A bathing prosthesis walks on a carbon spring foot, and this part gives that foot its human shape and its tread. Right foot, size 26, 260 mm long; 600 a year over all sizes, left and right.

Datum: the floor under the back of the heel; x forward, z up.
- The spring foot in its sock is 47 mm wide and runs from x = 6 to 236. Its heel tip lies 4 to 8 mm up. Its toe is 3 mm thick and rises at 10° from the ball (x = 188) to 10 mm up.
- Its C-shaped upper arm, x = 28 to 101, carries the ankle joint on its top face, 60 mm up, and must stay free above.
- A soft silicone cuff grips the upper outside, down to 40 mm at the heel and 63 mm at the instep.
- 1334 N lands on heel or ball at each step.
- The foot must go in and out by hand, without fasteners.
- Sea and pool water must fill it and drain fully.

The shell must flex enough to let the foot in, yet keep its shape under a gripping cuff. I press it from EPDM, which stands salt and chlorine, over a loose last that comes out with it.

The wall is nominally 6 mm, thinned to 2.5 mm under the arch, which bears nothing. Under heel and ball the sole is 4 mm, as the foot's height demands. An outside that curved up early at the blades' edges would leave about 2.6 mm of rubber at the heel's lower back edge, 2.2 mm along its lower side edges, and under 2 mm below the toe's tip, just where a step lands and rolls off. So the underside stays low and full out to these edges, and keeps at least 4 mm there too. Only the underside is filled out; the cuff above grips the same shape.

Two features replace fasteners. From x = 210 the toe lies in a close slot with a 45° ramp leading in. At the heel a solid ledge reaches to x = 19 and laps the blade by 13 mm; its sloped top guides the heel down. The mouth, 90 × 50 mm, passes the 47 mm foot.

A 5 × 48 mm slot on the inner side starts at the room's floor, 4 mm up, and drains the heel. Over the arch the floor is 2 mm higher, so the ball empties fully only when the toes are lifted. Five toes are moulded on.

The part in build123d (millimetres):

```python
"""Foot shell. A thick moulding that keeps its shape; it goes on and off the blades with a shoehorn."""

import math
from build123d import *

ankle_centre = (78, 0, 50)  # centre of the lower dome
pylon_lean = 3.5  # top rearward
foot_dome_base = 10
# Rows: x, outer y, inner y, sole, top, widest line. A sole below the floor is cut flat there, and so keeps its thickness out to the blades' edges
shell_rows = [
    (0, -5, 5, 10, 18, 14), (1, -12, 12, 4, 25, 14), (3, -18, 18, 1, 32, 15), (7, -24, 24, -1, 42, 16),
    (13, -29, 29, -2, 55, 17), (21, -32, 32, -3, 69, 18), (33, -34, 34, -3, 84, 19), (50, -35, 34, -1, 95, 20),
    (75, -36, 34, 1, 99, 20), (100, -38, 35, 3, 91, 20), (119, -40, 36, 4, 78, 20), (132, -41, 37, 4, 68, 20),
    (147, -43, 39, 3, 59, 19), (161, -45, 41, 1, 52, 19), (176, -47, 43, -2, 46, 18), (190, -48, 44, -2, 41, 18),
    (205, -46, 44, -1, 36, 18), (218, -41, 42, 0.5, 31, 17), (229, -33, 39, 3, 27, 17), (237, -21, 34, 5.5, 24, 17),
    (241, -6, 26, 8, 21, 17),
]
shell_fullness = (2.3, 3.2)  # above and below the widest line; 2 is an ellipse
shell_wall, arch_wall = 6, 2.5  # the room's walls: all round, and under the arch, which bears nothing; the blades' slots cut deeper
instep_shift = 0.2  # the crest of the instep lies toward the big toe
rim_line, rim_radii = [(0, 59), (88, 63), (140, 87)], (90,)
rim_fall = 3  # degrees by which the rim falls toward the inner side
mouth_x, mouth_length, mouth_width, mouth_r = 67, 90, 50, 20  # the opening in the rim's flat top
toes = [(27, 256, 15, 10, 19), (7, 260, 10, 7.5, 18), (-8, 256, 10, 7.5, 17), (-21, 248, 10, 7.5, 16), (-33, 237, 9, 7.5, 15)]
toe_rows = [(0, 0.15, 0.15, 0), (1, 0.42, 0.4, 0), (3.5, 0.7, 0.68, 0), (8, 0.92, 0.9, 0), (15, 1, 1.05, 0), (24, 1, 1.2, 0),
            (34, 0.95, 1.3, 0), (46, 0.85, 1.25, 0.5), (60, 0.6, 0.9, 2)]
lip_x, lip_nose, lip_lead_in = 19, 5, 30  # a solid ledge holds the heel blade down; its ramp's angle from upright
room_width, waist_x = 56, 130  # from the waist on, the room narrows to the blade's width, and the sides are solid
pocket_x, pocket_lead_in = 210, 45  # from here on, the blade's toe lies in a close slot; its ramp's angle
drain_x, drain_width, drain_length = 36, 5, 48  # on the inner side; the cuff, rolled down, covers 10 mm of it
blade_width, blade_thickness, boss_thickness = 46, 11.5, 9  # in the C, and round the heel screws
bow_r, bow_setback = 20, 30  # the C, behind the pylon's axis
arch_slope, arch_end = 2.5, 146
arm_rows = [(64, 9), (96, 7.8), (111, boss_thickness), (133, boss_thickness), (arch_end, 6)]  # x, thickness: for an even stress
ball_x, ball_thickness, toe_x, toe_thickness, toe_rise = 188, 4.4, 236, 2.5, 10
blade_bend_r = 100
heel_thickness = 6.5
heel_tip_thickness = 3
heel_x, heel_knee, heel_crest, heel_end = 6, 28, 96, 134
sole_thickness, sole_flat = 4, 0.5
sock_thickness, sock_top, sock_instep_x, sock_ball, sock_round_r = 0.4, 44, 128, 14, 20


def sin(degrees):
    return math.sin(math.radians(degrees))


def cos(degrees):
    return math.cos(math.radians(degrees))


def tan(degrees):
    return math.tan(math.radians(degrees))


lower_dome = Location(ankle_centre, (0, -pylon_lean, 0))
blade_top = lower_dome * Pos(0, 0, foot_dome_base)
bow_centre = (blade_top * Pos(-bow_setback, 0, -bow_r)).position
arch_start = Location(bow_centre, (0, arch_slope, 0)) * Pos(0, 0, -bow_r)  # the underside of the lower arm
tread = sole_thickness + sock_thickness  # where the blades stand


def arch_under(x):
    return arch_start.position.Z - (x - arch_start.position.X) * tan(arch_slope)


def refined(rows):
    """The rows, with one more on a smooth curve between each two."""
    beyond = lambda a, b: [2 * u - v for u, v in zip(a, b)]
    long = [beyond(rows[0], rows[1]), *rows, beyond(rows[-1], rows[-2])]
    middles = [tuple((9 * (b + c) - a - d) / 16 for a, b, c, d in zip(*long[k : k + 4])) for k in range(len(rows) - 1)]
    return [row for pair in zip(rows, middles) for row in pair] + [rows[-1]]


def above_line(line, radii, top, grow=0.0):
    """All that lies above a line with round corners, seen from the side, or within grow of it."""
    with BuildPart() as cutter:
        with BuildSketch(Plane.XZ):
            with BuildLine():
                FilletPolyline(*line, radius=radii)
                Polyline(line[-1], (line[-1][0], top), (line[0][0], top), line[0])
            make_face()
            if grow:
                offset(amount=grow)
        extrude(amount=100, both=True)
    return cutter.part


def foot_section(x, outer, inner, sole, top, widest):
    """A section across the foot: an outer and an inner curve, from the crest to the sole."""
    steps, curves = 14, []
    for way in (-1, 1):
        points = []
        for k in range(steps + 1):
            a = 90 - 180 * k / steps
            power, high = (shell_fullness[0], top - widest) if a > 0 else (shell_fullness[1], widest - sole)
            reach = (abs(cos(a)) ** power + abs(sin(a)) ** power) ** (-1 / power)
            across, up = way * reach * cos(a), reach * sin(a)
            points.append(Vector(x, (outer + inner) / 2 + (inner - outer) / 2 * (across + instep_shift * max(up, 0) ** 4), widest + high * up))
        level = Vector(0, way * (inner - outer) / 2 * math.pi / steps, 0)
        curves.append(Edge.make_spline(points, [level, -level], parameters=list(range(steps + 1)), scale=False))
    return Wire(curves)


def foot_body(wall=0.0):
    """The foot without its toes; with a wall, the room inside it."""
    rows = refined(shell_rows)
    if wall:
        rows = [(*row[:3], max(row[3], 0), *row[4:]) for row in rows]  # the room doesn't follow the sole below the floor
        moved = lambda a, b, c: [b[k] + (arch_wall if k == 3 else wall) * math.hypot(1, (c[k] - a[k]) / (c[0] - a[0])) * (1 if k % 2 else -1) for k in range(1, 5)]
        rows = [(b[0], *moved(a, b, c), b[5]) for a, b, c in zip(rows, rows[1:], rows[2:]) if wall < b[0] < rows[-1][0] - wall]
    return Pos(0, 0, -sole_flat) * Solid.make_loft([foot_section(*row) for row in rows])


def toe(y, tip, half_width, half_height, z):
    with BuildPart() as digit:
        for back, wide, high, rise in refined(refined(toe_rows)):
            with BuildSketch(Plane.YZ.offset(tip - back)):
                with Locations((y, z + rise - sole_flat)):
                    Ellipse(half_width * wide, half_height * high)
        loft()
    return digit.part


def shell_outside():
    foot, digits = foot_body(), [toe(*row) for row in toes]
    with BuildPart() as outside:
        add(foot)
        for digit in digits:
            add(digit)
        split(bisect_by=Plane.XY, keep=Keep.TOP)
    return outside.part


def ball_corner():
    """Height of the corner under the ball of the foot, whose rounding stands on the sock."""
    height = tread
    for _ in range(5):
        fall = math.degrees(math.atan2(arch_under(arch_end) - height, ball_x - arch_end))
        height = tread + blade_bend_r * (1 - cos((fall - toe_rise) / 2) / cos((fall + toe_rise) / 2))
    return height


def sock_body(grow):
    """The room inside the sock; grown by the knit's thickness, its outside."""
    under, over = blade_corners()
    bow_back, heel_top, clasp_x = bow_centre.X - bow_r, tread + heel_tip_thickness, pocket_x - 1
    (ball, ball_top), (tip, tip_top) = over[-2:]
    floor = [(0, tread), *heel_corners()[1:], (ball_x - sock_ball, tread), (ball_x + sock_ball, tread), (toe_x + 1, under[-1][1] + tan(toe_rise))]
    roof = [(toe_x + 1, tip_top + tan(toe_rise)), (clasp_x, ball_top + (tip_top - ball_top) * (clasp_x - ball) / (tip - ball)), (sock_instep_x, sock_top - 2),
            (sock_instep_x, sock_top + 5), (bow_back, sock_top + 5), (bow_back, bow_centre.Z - bow_r / 2), (lip_x + 3, heel_top), (0, heel_top)]
    with BuildPart() as body:
        with BuildSketch(Plane.XZ):
            Polygon(*floor, *roof, align=None)
            if grow:
                offset(amount=grow, kind=Kind.INTERSECTION)
        extrude(amount=blade_width, both=True)
        with BuildSketch():
            with Locations(((heel_x + toe_x) / 2, 0)):
                RectangleRounded(toe_x - heel_x + 2 * grow, blade_width + 2 * grow, sock_round_r + grow)
        extrude(amount=sock_top + (0 if grow else 1), mode=Mode.INTERSECT)
    return body.part


def room_limits():
    """What the room keeps within: seen from the side, the treads, the heel's ledge and the ramp to the toe's slot; from above, sides that close in on the blade."""
    lip_z, top = tread + heel_tip_thickness + sock_thickness + lip_nose, rim_line[-1][1]
    slot_z = ball_corner() + ball_thickness + (pocket_x - ball_x) * tan(toe_rise) + 1
    with BuildPart() as limits:
        with BuildSketch(Plane.XZ):
            Polygon((lip_x, sole_thickness), (pocket_x, sole_thickness), (pocket_x, slot_z), (pocket_x - (top - slot_z) / tan(pocket_lead_in), top),
                    (lip_x - (top - lip_z) * tan(lip_lead_in), top), (lip_x, lip_z), align=None)
        extrude(amount=room_width, both=True)
        with BuildSketch():
            half = [(0, room_width / 2), (waist_x, room_width / 2), (pocket_x + 1, blade_width / 2 + 1)]
            Polygon(*[(x, -y) for x, y in half], *half[::-1], align=None)
        extrude(amount=top, mode=Mode.INTERSECT)
    return limits.part


def shell_mouth(top):
    with BuildPart() as mouth:
        with BuildSketch(Plane.XY.offset(sock_top)):
            with Locations((mouth_x, 0)):
                RectangleRounded(mouth_length, mouth_width, mouth_r)
        extrude(amount=top - sock_top)
    return mouth.part


def shell_cavity(top=100):
    """The room for the blades, with close slots for their heel and toe, and the mouth, up to top."""
    room, limits, rim = foot_body(shell_wall), room_limits(), Pos(0, 0, -shell_wall) * above_rim()
    blades, mouth = sock_body(sock_thickness), shell_mouth(top)
    with BuildPart() as cavity:
        add(room)
        add(limits, mode=Mode.INTERSECT)
        add(rim, mode=Mode.SUBTRACT)
        add(blades)
        add(mouth)
    return cavity.part


def drain_slot():
    with BuildPart() as slot:
        with BuildSketch(Plane.XZ.offset(-15)):
            with Locations((drain_x, sole_thickness)):
                Rectangle(drain_width, drain_length, align=(Align.CENTER, Align.MIN))
        extrude(amount=-45)
    return slot.part


def above_rim():
    return above_line(rim_line, rim_radii, 130).rotate(Axis((0, 0, rim_line[1][1]), (1, 0, 0)), -rim_fall)


def blade_corners():
    """Corners of the main blade's lower arm, from the bow to the toe: underside and top side."""
    root, tip = arch_start.position, ball_corner() + (toe_x - ball_x) * tan(toe_rise)
    under = [(root.X, root.Z), (arch_end, arch_under(arch_end)), (ball_x, ball_corner()), (toe_x, tip)]
    over = [(x, arch_under(x) + thickness / cos(arch_slope)) for x, thickness in arm_rows] + [(ball_x, ball_corner() + ball_thickness), (toe_x, tip + toe_thickness)]
    r, dx, dz = bow_r - blade_thickness, over[0][0] - bow_centre.X, over[0][1] - bow_centre.Z
    leaves = math.atan2(dz, dx) - math.acos(r / math.hypot(dx, dz))  # the top side leaves the bow on a tangent
    return under, [(bow_centre.X + r * math.cos(leaves), bow_centre.Z + r * math.sin(leaves)), *over]


def heel_corners():
    """Corners of the heel blade's underside: it lies on the sole, rises, and lies under the main blade."""
    mount = lambda x: arch_under(x) - heel_thickness / cos(arch_slope)
    return [(heel_x, tread), (heel_knee, tread), (heel_crest, mount(heel_crest)), (heel_end, mount(heel_end))]


outside, cavity, top, slot = shell_outside(), shell_cavity(), above_rim(), drain_slot()
with BuildPart() as shell:
    add(outside)
    add(top, mode=Mode.SUBTRACT)
    add(cavity, mode=Mode.SUBTRACT)
    add(slot, mode=Mode.SUBTRACT)

result = shell.part.fix()
```
